Two belt pulleys that carry a wafer's edges must turn together while they slide in and out along one driven shaft, in the track of a wafer scrubber. Distances count from the track's middle: the pulleys have 6.38 bores and 2 mm key pins that reach in to 2.3 from the shaft's axis and travel between 69 and 100.5 on each side; side bars start at 118 both ways and hold bushes of 6.05 bore, 19.5 long, and on one side a drive pulley of 6.03 bore occupies 138 to 154. The motor gives up to 1.6 N m at 70 rpm, the shaft may not wander endways, splashes of deionised water can reach it, and 80 are built a year.

The pulleys slide on the shaft at every wafer, so it is made of ground 6.35 stainless bar, whose surface is used as it comes. The ends are turned down to 6 for the bushes and the drive pulley.

That leaves a shoulder at each end, 0.1 inside its side bar, and these hold the shaft endways without rings or collars. One end runs on to 154 to carry the drive pulley, and the other stops at 129.5, just past its bar.

A single keyway, 2.1 wide, 1 deep and 220 long, serves both pulleys. It reaches 110 each way, past the key pins' furthest 101.5, and one milling pass keeps both pins in line.

Counted as a plain round of the 5.35 left under the keyway, the shaft sees 16 x 1600 / (π x 5.35³) = 53 MPa in shear at 1.6 N m, which 303 bears easily.

CAD program (CadQuery, mm):

```python
"""Track shaft."""

import cadquery as cq

FLAT_T = 9.525
END_PLAY = 0.1
MOTOR_SHAFT = 6
MOTOR_PULLEY_L = 16
SIDE_Y = (118, 118 + FLAT_T)
TRACK_SHAFT_D = 6.35
KEYWAY = (220, 2.1, 1)
KEYWAY_DEPTH = 1
LEG_Y = SIDE_Y[1] + 0.5


def shaft(d, span, edge=0.3):
    low, high = span
    return (
        cq.Workplane("XY", origin=(0, 0, low))
        .circle(d / 2)
        .extrude(high - low)
        .edges("%CIRCLE")
        .chamfer(edge)
    )


TRACK_DRIVE_Y = LEG_Y + FLAT_T + 0.5  # where the drive's pulleys start

length, width, radius = KEYWAY
keyway = (
    cq.Workplane("XY", origin=(TRACK_SHAFT_D / 2 - KEYWAY_DEPTH, 0, 0))
    .box(TRACK_SHAFT_D, width, length, centered=(False, True, True))
    .edges("|X")
    .fillet(radius)
)

result = (
    shaft(MOTOR_SHAFT, (-SIDE_Y[1] - 2, TRACK_DRIVE_Y + MOTOR_PULLEY_L))
    .union(cq.Workplane("XY").circle(TRACK_SHAFT_D / 2).extrude(SIDE_Y[0] - END_PLAY, both=True))
    .cut(keyway)
)
```
